Houses the mains controls and lamp under the ceiling of a refrigerator's fresh-food space.

- Datum: a point on the ceiling at mid-width; x right, y back, z up from the ceiling.
- Ceiling: screw anchors for 4.2 mm screws at x = ±125, y = 60; wires arrive at x = -15, y = -15.
- Contents (case, screw spacing): thermostat 36 × 34, 56, with a 6 mm shaft pointing down to a dial; timer 54 × 46, 72; door switch 22 × 30, 36; terminal block 46 × 36, 60; lamp holder 26 × 30, 40. Cases are 24 mm high and their insulated wire connectors rise 13 mm more. The bulb, 25 mm thick on a 17 mm cap, lies level with its axis 12 mm above the holder's base.
- The switch's 7 mm plunger points forward at x = -110, z = -33. The shut door comes to y = -107.
- A clear shield, 140 × 84 mm, screws on below the lamp by two ears on its front edge; the screws are 90 mm apart and 9 mm in front of that edge.
- Users change the bulb by hand. 115 V, 4 °C, damp.
- Hangs at most 70 mm down. 100,000 a year.

Live parts near a wet hand decide this box: a flame-retardant ABS moulding, open towards the ceiling, with separate rooms for lamp and terminals.

- **Size:** 300 × 200 × 60 mm, with 2.5 mm walls and 1.5° draft. The height adds up from floor 2.5, bosses 13, cases 24 and connectors 13, which leaves 7.5 for wires.
- **Lamp bay:** a wall rises round the window to 5 mm below the ceiling. The holder stands outside it, and the bulb reaches in through a hole 21 mm wide and 23 mm high. A notch open to the top would leave a gap about 21 mm wide and 20 mm high above the holder's case, where a finger could reach the holder's live connectors, with only their sleeves as protection. So the wall bridges the hole from z = -21.5 up to the wall's top. The holder's case reaches 1 mm higher than the hole and stands less than 4 mm behind the wall, too close for a finger to pass. A lifter in the mould forms the hole, and the bulb still screws in from the bay.
- **Window:** 130 × 74 mm, so the shield laps it by 5 mm all round.
- **Front wall:** its one opening is an 8.5 mm hole, which the plunger nearly fills. A slide in the mould forms it.
- **Fixing:** two wells run the full height, so the screws clamp solid plastic against the ceiling. Ten bosses inside take the controls.
- **Thermostat:** four slots beside it let in the air that it senses. A groove in the floor marks the dial's setting.

CAD program (CadQuery, mm):

```python
"""Control box. A wall round the lamp bay keeps the hand that changes the bulb away from the terminals."""

import math
import cadquery as cq

WALL, PILOT, CLEAR, BOSS_D, BOSS_H = 2.5, 3.3, 4.5, 8.4, 13
BOX = (300, 200, 16, 60)
SHIELD = (140, 84, 10, 14)
BOX_WELLS = ((-125, 60), (125, 60))
THERMOSTAT, TIMER, SWITCH, SPLICE = (0, -55, 28), (92, -35, 36), (-110, -80, 18), (-75, -12, 30)  # x, y, half the pitch of its screws
HOLDER, WINDOW = (72, 50), (-15, 50)
BAY_WALL, BAY_GAP, BULB_HOLE = 3, 5, (21, 23)  # the wall round the lamp: its root, its gap to the ceiling, its hole at the holder
DECK = WALL + BOSS_H - BOX[3]
SIDES = (-1, 1)


def block(w, d, r, length, draft=0, at=(0, 0, 0)):
    """A block with rounded corners, up or down from a point, narrowing by its draft."""
    outline = cq.Sketch().rect(w, d).vertices().fillet(r)
    return cq.Workplane("XY", origin=at).placeSketch(outline).extrude(length, taper=draft)


def rods(points, z, d, length, draft):
    """Round features, up or down from a height, narrowing by their draft."""
    height = abs(length)
    less = height * math.tan(math.radians(draft))
    cone = cq.Solid.makeCone(d / 2, d / 2 - less, height, dir=cq.Vector(0, 0, math.copysign(1, length)))
    return cq.Workplane("XY", origin=(0, 0, z)).pushPoints(points).eachpoint(lambda loc: cone.moved(loc))


def tub(size, inset=0, draft=1.5, edge=4):
    """The solid of a tub that hangs from its rim at z = 0."""
    w, d, r, h = size
    body = block(w - 2 * inset, d - 2 * inset, r - inset, inset - h, draft)
    return body.faces("<Z").edges().fillet(edge - inset)


BOX_SCREWS = [(x + s * half, y) for x, y, half in (THERMOSTAT, TIMER, SWITCH, SPLICE) for s in SIDES] + [(HOLDER[0], HOLDER[1] + s * 20) for s in SIDES]
SHIELD_SCREWS = [(WINDOW[0] + s * 45, WINDOW[1] - SHIELD[1] / 2 - 9) for s in SIDES]
PLUNGER_Z = -33
PLUNGER_HOLE = 8.5

floor, half, front = WALL - BOX[3], SHIELD[0] / 2 - 4, WINDOW[1] - SHIELD[1] / 2 + 4

# the wall round the lamp bay, thinner towards its top
rise = -floor - BAY_GAP
spread = rise * math.tan(math.radians(1))
bay_y = front + BOX[1] / 2
bay = block(2 * (half + BAY_WALL), BOX[1] + 2 * BAY_WALL, 7 + BAY_WALL, rise, 1, (WINDOW[0], bay_y, floor))
bay = bay.cut(block(2 * (half + spread), BOX[1] + 2 * spread, 7 + spread, -rise, 1, (WINDOW[0], bay_y, -BAY_GAP)))
bay = bay.intersect(tub(BOX, 1))
hole = (
    cq.Workplane("YZ", origin=(WINDOW[0], HOLDER[1], DECK + BULB_HOLE[1] / 2))
    .rect(*BULB_HOLE)
    .extrude(HOLDER[0] - WINDOW[0])
)
bay = bay.cut(hole)  # the holder's case covers this hole, and the wall above it keeps fingers from the connectors

part = tub(BOX).cut(tub(BOX, WALL)).union(bay)

# screw wells that rise from the floor to the rim
part = part.union(rods(BOX_WELLS, -BOX[3], 16 + 2 * WALL, BOX[3], 1.5))
part = part.cut(rods(BOX_WELLS, -BOX[3], 16, BOX[3] - WALL, 1.5))
part = part.cut(cq.Workplane("XY").pushPoints(BOX_WELLS).circle(CLEAR / 2).extrude(-WALL))

# bosses
part = part.union(rods(BOX_SCREWS, floor - 0.5, BOSS_D, BOSS_H + 0.5, 0.6))
part = part.cut(rods(BOX_SCREWS, floor + BOSS_H, PILOT, -BOSS_H, 0.6))
part = part.union(rods(SHIELD_SCREWS, floor - 0.5, BOSS_D, BOSS_H, 0.6))
part = part.cut(rods(SHIELD_SCREWS, -BOX[3], PILOT, BOSS_H, 0.6))

# the plunger fills the front wall's only opening
part = part.cut(cq.Workplane("XZ", origin=(SWITCH[0], -BOX[1] / 2, PLUNGER_Z)).circle(PLUNGER_HOLE / 2).extrude(-4))

# openings in the floor
part = part.cut(block(SHIELD[0] - 10, SHIELD[1] - 10, 6, WALL, at=(*WINDOW, -BOX[3])))
part = part.cut(cq.Workplane("XY", origin=(*THERMOSTAT[:2], -BOX[3])).circle(7).extrude(WALL))
vents = (
    cq.Workplane("XY", origin=(THERMOSTAT[0] - 62, THERMOSTAT[1], -BOX[3]))
    .pushPoints([(-12, 0), (-4, 0), (4, 0), (12, 0)])
    .slot2D(34, 3, 90)
    .extrude(WALL)
)
part = part.cut(vents)  # air reaches the thermostat
mark = cq.Workplane("XY", origin=(THERMOSTAT[0], THERMOSTAT[1] - 31, -BOX[3])).rect(1.2, 8).extrude(0.4)
part = part.cut(mark)  # index mark

result = part
```
